Once locked, a pair of filter pliers is held by a strut resting on this lever, and a finger on the same lever has to lift the strut and unlock the tool. Its 2.9 mm pivot rivet is the datum, x rearward: the 7 mm thick strut's underside is flat at y = 1.4 from x = -30 to -11.6, turns about (-43.9, 2.6), presses down with 90 N and must be raised by 14°; below, the handle's floor crests at (-25, -3.8) and its walls are 7.4 mm apart, and behind the pivot their top edges fall away, to y = -7.8 at x = 20 and -11.5 at x = 42. The finger presses about 42 mm behind the pivot, with 100 N at most, and has 11 mm of travel. Expect oil and damp, 100,000 pieces a year, and presses that keep inside bend radii at 1.5 times the sheet or more.

Lifting needs force at first, when the strut is loaded, and travel afterwards. The top edges of the nose are therefore a cam of 42 mm radius. It first touches the strut 12 mm ahead of the pivot, where the finger gains 42 / 12 = 3.5 times, and then rolls out to its tip 28 mm ahead, where the gain is 1.5. About 15° of the lever raises the strut by its 14°.

At rest the strut presses 12 mm ahead of the pivot and the floor supports the nose 25 mm ahead, so floor and rivet share the 90 N about equally.

The lever is a channel of 1.2 mm C45 strip, blanked, pressed, pierced, hardened and nickel plated. At 6.8 mm wide it has 0.3 mm a side in the handle, and its inside corners are 2 mm, or 1.67 times the strip. The channel is deepest at the pivot, 9.6 mm, where the lever bends most, and runs down with the cam to about 2 mm at the tip. Toward the rear it flares gradually to a 12 mm wide, round-ended paddle for the finger.

The model, in CadQuery:

```python
"""Release lever, in the whole tool's coordinates: the brief's datum, the pivot rivet, is at PIVOT_E."""

from math import cos, radians, sin
import cadquery as cq


def polar(centre, radius, angle):
    return centre[0] + radius * cos(radians(angle)), centre[1] + radius * sin(radians(angle))


PIVOT_E = (63.2, -18)  # release lever in the moving handle
LEVER_HOLE_D = 3
CROWN = 0.4
TAIL_L = 7
LEVER_SHEET, LEVER_W, PADDLE_W, LEVER_END = 1.2, 6.8, 12, 110
CAM_X, CAM_Y, CAM_R, NOSE_FLOOR = 51.3, -16.7, 42, -21.75
CAM_TIP, CAM_MID, CAM_END = (polar((CAM_X, CAM_Y - CAM_R), CAM_R, angle) for angle in (112, 100, 87))
LEVER_TROUGH = [(33, NOSE_FLOOR, 0, LEVER_W), (42, NOSE_FLOOR, 0, LEVER_W), (63, -22.8, 0, LEVER_W), (78, -22.7, 0, LEVER_W),
                (99, -19.9, 0, PADDLE_W), (104, -19.1, 0, PADDLE_W), (112, -17, 0, PADDLE_W)]
LEVER_SIDE = [(CAM_TIP[0], -30, 0), (*CAM_TIP, 0.5), CAM_MID, (*CAM_END, 3), (61, -12.4, 8), (77, -17.6, 30), (101, -15.3, 40),
              (112, -15.3, 0), (112, -30, 0)]
THROUGH = 100


def outline(points):
    """A face bounded by lines and arcs, with its corners rounded."""
    path = cq.Workplane("XY").moveTo(*points[0][:2])
    run = []
    for point in points[1:]:
        run.append(point[:2])
        if len(point) == 3:
            path = path.lineTo(*run[0]) if len(run) == 1 else path.threePointArc(*run)
            run = []
    shape = cq.Sketch().face(path.close().val())
    for x, y, r in (p for p in points if len(p) == 3 and p[2]):
        shape = shape.vertices(cq.NearestToPointSelector((x, y, 0))).fillet(r).reset()
    return shape


def eased(rows, step=3):
    """Rows at close steps, on smooth curves through the given ones that never overshoot them."""
    rates = [[(v - u) / (b[0] - a[0]) for u, v in zip(a, b)] for a, b in zip(rows, rows[1:])]
    inner = [[2 * p * q / (p + q) if p * q > 0 else 0 for p, q in zip(a, b)] for a, b in zip(rates, rates[1:])]
    slopes = [rates[0], *inner, rates[-1]]
    for a, b, start, end in zip(rows, rows[1:], slopes, slopes[1:]):
        span = b[0] - a[0]
        count = int(span // step) + 1
        for t in (k / count for k in range(count)):
            yield [u + (v - u) * t * t * (3 - 2 * t) + span * t * (1 - t) * (p * (1 - t) - q * t) for u, v, p, q in zip(a, b, start, end)]
    yield rows[-1]


def trough(rows, wall=0):
    """A round-backed body along x; with a wall, the room inside it."""
    sections = [
        cq.Sketch()
        .rect(high - low - 2 * wall, width - 2 * wall)
        .vertices()
        .fillet((width - CROWN) / 2 - wall)
        .reset()
        .moved(cq.Location(cq.Vector((low + high) / 2, 0, x)))
        for x, low, high, width in eased(rows)
    ]
    return cq.Workplane("YZ").placeSketch(*sections).loft()


def tail_plan(end, width):
    """A channel with a round tail, seen from its back."""
    return (
        cq.Sketch()
        .push([(end - TAIL_L, 0)])
        .ellipse(TAIL_L, (width + CROWN) / 2)
        .reset()
        .push([(-TAIL_L, 0)])
        .rect(2 * end, width + CROWN)
        .reset()
        .clean()
    )


side = cq.Workplane("XY").placeSketch(outline(LEVER_SIDE)).extrude(PADDLE_W, both=True)
tail = cq.Workplane("XZ").placeSketch(tail_plan(LEVER_END, PADDLE_W)).extrude(THROUGH)
pivot = cq.Workplane("XY").center(*PIVOT_E).circle(LEVER_HOLE_D / 2).extrude(THROUGH, both=True)

lever = (
    trough(LEVER_TROUGH)
    .cut(trough(LEVER_TROUGH, LEVER_SHEET))
    .intersect(side)
    .intersect(tail)
    .cut(pivot)
)

result = lever
```
